The piston of this air cylinder lifts a rod that must stay free to rotate in it.

- Bore 32 mm, stroke 25 mm, with 50.5 mm between the covers' end faces. The covers are the stops.
- The rod is 10 mm round here. On each side it carries, from the piston's end face inward, a 4 mm collar of 23.5 mm diameter, then a needle thrust bearing 10 x 24 x 2 mm between two 1 mm race rings. The rod has 0.3 mm of end play, which keeps the bearings from being clamped. A collar can stand out that far, into a recess 28.6 mm across and 0.6 mm deep in each cover's end face.
- An O-ring 10 x 1.5 seals the rod. A bush 15.03 mm in diameter and 5.2 mm long is pressed in above it.
- Outside go an O-ring 27.5 x 2.5, a split magnet ring 26 x 31 x 4 mm, and a guide band 5.8 mm wide with a 29 mm bore.
- Thrust reaches 563 N at 0.7 MPa, at up to 500 mm/s. Air cushions slow the piston before it meets a cover. A stop without them sends 5 kN from the rod through a bearing into the piston.
- Make 1,000 a year.

Space between the covers, less the stroke, fixes the thickness at 25.5 mm. Each end has a room 24.3 mm across and 8 mm deep for its collar, races and bearing. Between them a 9.5 mm web takes the thrust from either side and holds the rod's O-ring and bush.

The outside grooves are placed by wall thickness. The magnet's groove is the deepest, 26 mm in diameter, so it lies beside the solid web. Over a bearing room it would leave only 0.85 mm. The seal's groove, 27.7 mm, leaves 1.7 mm, and the guide band's leaves 2.35 mm. The outer O-ring is squeezed by 14%, which keeps sliding friction low.

The wall behind the seal's groove is the weak spot in a stop without cushioning. There 5 kN over 139 mm² is 36 MPa on average, but the cover bears about 1.8 mm further out, and bending can bring the wall to about 270 MPa, roughly the yield of 6061-T6. So the cushions must be set before the cylinder runs at full speed.

The body is 31.7 mm in diameter, so the guide band touches the bore and the metal does not. It is turned from 6061, with grooves, upper room and bush seat in one chucking so that rod and bore stay concentric. A chromate finish follows.

The model, in OpenSCAD:

```openscad
// Piston. A thrust bearing lies on each side of its web; the web holds the rod's O-ring and its retainer.

$fn = 96;
eps = 0.01;

LEAD = 0.5;  // lead-in chamfer of bores and spigots
EDGE = 0.3;  // broken edge
RAMP = 30;  // slope of a seal's lead-in, from the axis
RING_GROOVE = 2.15;  // groove width for O-rings of 1.5 cord
RUN_DEPTH = 1.3;  // gland depth for the O-ring in which the rod turns: 13% squeeze
STROKE = 25;
TUBE_L = 60.5;
SPIGOT_H = 5;
JOURNAL_D = 10;
PISTON_D = 31.7;
PISTON_H = TUBE_L - 2 * SPIGOT_H - STROKE;
PISTON_SEAL = [27.7, 2.5, 3.15];  // groove: diameter, height, width
PISTON_MAGNET = [26, 9.5, 4.15];
PISTON_BAND = [29, 15.5, 6];
AXK1024 = [10, 24, 2];
RACE_T = 1;
COLLAR_H = 4;
SWIVEL_ROOM_D = 24.3;
PISTON_HOLE_D = 10.3;
SWIVEL_ROOM_H = COLLAR_H + AXK1024[2] + 2 * RACE_T;
RETAINER_D = 15;
RETAINER_H = 5.2;
RETAINER_SUNK = 0.1;
SWIVEL_RING_D = JOURNAL_D + 2 * RUN_DEPTH;
WEB_TOP = PISTON_H - SWIVEL_ROOM_H;
RETAINER_SEAT = WEB_TOP - RETAINER_SUNK - RETAINER_H;

// A body of revolution about z through [diameter, z] points.
module turned(points) {
    rotate_extrude()
        polygon([for (p = points) [p[0] / 2, p[1]]]);
}

// The room of an outside groove, given as diameter, height and width.
module groove(size) {
    d = size[0];
    z = size[1];
    width = size[2];
    turned([[d, z], [d + 10, z], [d + 10, z + width], [d, z + width]]);
}

// Length of a seal's lead-in that rises by step.
function ramp(step) = step / tan(RAMP);

// The room of a hole that runs down from z = 0, with a lead-in of the given length.
module bored(d, depth, lead, length) {
    turned([
        [0, eps], [d + 2 * lead, eps], [d + 2 * lead, 0],
        [d, -length], [d, -depth], [0, -depth]
    ]);
}

// The room of a bore that runs down from z = 0, and that a seal enters over a ramp.
module seal_bore(d, depth, lead) {
    bored(d, depth, lead, ramp(lead));
}

difference() {
    turned([
        [0, 0], [PISTON_D - 2 * LEAD, 0], [PISTON_D, LEAD],
        [PISTON_D, PISTON_H - LEAD], [PISTON_D - 2 * LEAD, PISTON_H], [0, PISTON_H]
    ]);

    for (size = [PISTON_SEAL, PISTON_MAGNET, PISTON_BAND])
        groove(size);

    translate([0, 0, PISTON_H])
        bored(SWIVEL_ROOM_D, SWIVEL_ROOM_H, LEAD, LEAD);
    mirror([0, 0, 1])
        bored(SWIVEL_ROOM_D, SWIVEL_ROOM_H, LEAD, LEAD);
    translate([0, 0, WEB_TOP])
        bored(RETAINER_D, WEB_TOP - RETAINER_SEAT, EDGE, EDGE);
    translate([0, 0, RETAINER_SEAT])
        seal_bore(SWIVEL_RING_D, RING_GROOVE, EDGE);
    translate([0, 0, -eps])
        cylinder(d = PISTON_HOLE_D, h = PISTON_H + 2 * eps);
}
```
